This part holds down the suction fan of a cleaning robot and shields it. The datum is the fan's axis on the head's floor.

1. The fan is 92 mm across and 104 high. It stands between two rubber rings, 100 mm across and with 6 mm under and over the fan, which should be lightly squeezed.
2. A suction spigot, 25 mm across, rises from the fan's middle.
3. The motor's cooling air leaves the fan sideways in four directions, at ±45 and ±135 degrees from the rear, 55 mm up; the top of the fan's cover also needs air.
4. M4 screws hold to the deck below at radius 64, at ±60 and ±115 degrees from the rear.
5. A dam on the floor runs across, 55.8 mm behind the axis.
6. The fan is lifted out upward for service.
7. Quantity: 1,000 a year.

A cup turned upside down does it: the fan goes in from above, the cup follows, and four screws clamp the lot.

Inside it is 114.8 mm high, against 116 for the fan with its rings, so the rubber is squeezed by 1.2 mm over the two rings. A squeeze of 0.4 mm would be too little to count on: a polypropylene moulding of this height scatters by about ±0.4 mm, and the fan and its rings add their own, so some fans would stand loose. With 1.2 mm, the tallest box still leaves 0.8 mm for the scatter of fan and rings. The inside narrows from 52.3 mm radius at the floor to 50.2 at the top. That is 1 degree of draft, and the upper ring still fits. The wall is 2.5 mm; its foot reaches a radius of 54.8 and just clears the dam.

Four ears, 3 mm thick, reach out to the screws. The top has a 36 mm hole round the spigot and six small ones to air the cover.

I choose polypropylene, injection moulded: it is tough, damps sound and costs little. The top holes come with the mould's draw. The four cooling holes, 16 mm across, lie square to it and at four angles; drilling them in a jig saves four side cores.

The part in build123d (millimetres):

```python
"""Fan box. Clamps the fan between its rubber mounts; z = 0 is the head's floor."""

from math import atan2, cos, degrees, radians, sin
from build123d import *

CLEAR = {3: 3.4, 4: 4.5, 5: 5.5, 6: 6.6, 8: 9, 10: 10.5}  # clearance holes for screws


def polar(r, angle, x=0, y=0):
    return x + r * cos(radians(angle)), y + r * sin(radians(angle))


WALL = 3
HEAD = ((507, 448, 418, 128), (690, 456, 426, 132))
HEAD_Z = HEAD[0][0]
FAN_X, FAN_SCREW_R = -154, 64
FAN_SCREWS = [polar(FAN_SCREW_R, a, FAN_X) for a in (60, 115, -115, -60)]
FAN_D = 92
FAN_TOP = 620
MOUNT_T = 6


def rounded(points, radius):
    """A polygon with rounded corners; a point's third figure is its own radius."""
    with BuildSketch() as s:
        with BuildLine():
            Polyline(*[q[:2] for q in points], close=True)
        make_face()
        for q in points:
            if r := q[2] if len(q) > 2 else radius:
                fillet(s.vertices().sort_by_distance((q[0], q[1], 0))[0], r)
    face = s.sketch.face()
    return face if face.normal_at().Z > 0 else -face


def turned(profile):
    """A solid of revolution about z from a closed profile of (radius, z)."""
    with BuildPart() as p:
        with BuildSketch(Plane.XZ):
            add(rounded(profile, 0))
        revolve(axis=Axis.Z)
    return p.part


def rod(d, start, end):
    way = Vector(end) - Vector(start)
    return Solid.make_cylinder(d / 2, way.length, Plane(start, z_dir=way))


def holes(points, d, z0, z1):
    return [rod(d, (x, y, z0), (x, y, z1)) for x, y in points]


def moved(points, origin):
    return [(origin[0] + x, origin[1] + y) for x, y in points]


FAN_BOX_H, FAN_BOX_R = FAN_TOP + MOUNT_T - HEAD_Z - WALL - 1.2, FAN_D / 2 + 4.2  # the two rings are squeezed by 1.2, more than the parts' scatter
COOLING_Z, COOLING_D, COOLING_ANGLES = 49, 16, (45, 135, 225, 315)  # where the motor's cooling air leaves the fan
drilled = True

r, h, lean = FAN_BOX_R, FAN_BOX_H, 2.1
with BuildPart() as p:
    with BuildSketch():
        for x, y in FAN_SCREWS:
            with Locations(Pos((x - FAN_X) * 0.92, y * 0.92) * Rot(0, 0, degrees(atan2(y, x - FAN_X)))):
                SlotCenterToCenter(FAN_SCREW_R * 0.16, 12)
        Circle(r + lean + 1, mode=Mode.SUBTRACT)
    extrude(amount=WALL)
    add(turned([(r + lean, 0), (r + lean + 2.5, 0), (r + 2.5, h + 2.5, 4), (18, h + 2.5), (18, h), (r, h, 1.5)]))
    add(holes(moved(FAN_SCREWS, (-FAN_X, 0)), CLEAR[4], 0, WALL), mode=Mode.SUBTRACT)
    with BuildSketch(Plane.XY.offset(h)):
        with PolarLocations(25, 6):
            Circle(3.5)  # they air the impeller's cover
    extrude(amount=2.5, mode=Mode.SUBTRACT)
    if drilled:
        add([rod(COOLING_D, (0, 0, MOUNT_T + COOLING_Z), (*polar(2 * r, a), MOUNT_T + COOLING_Z)) for a in COOLING_ANGLES], mode=Mode.SUBTRACT)

result = p.part
```
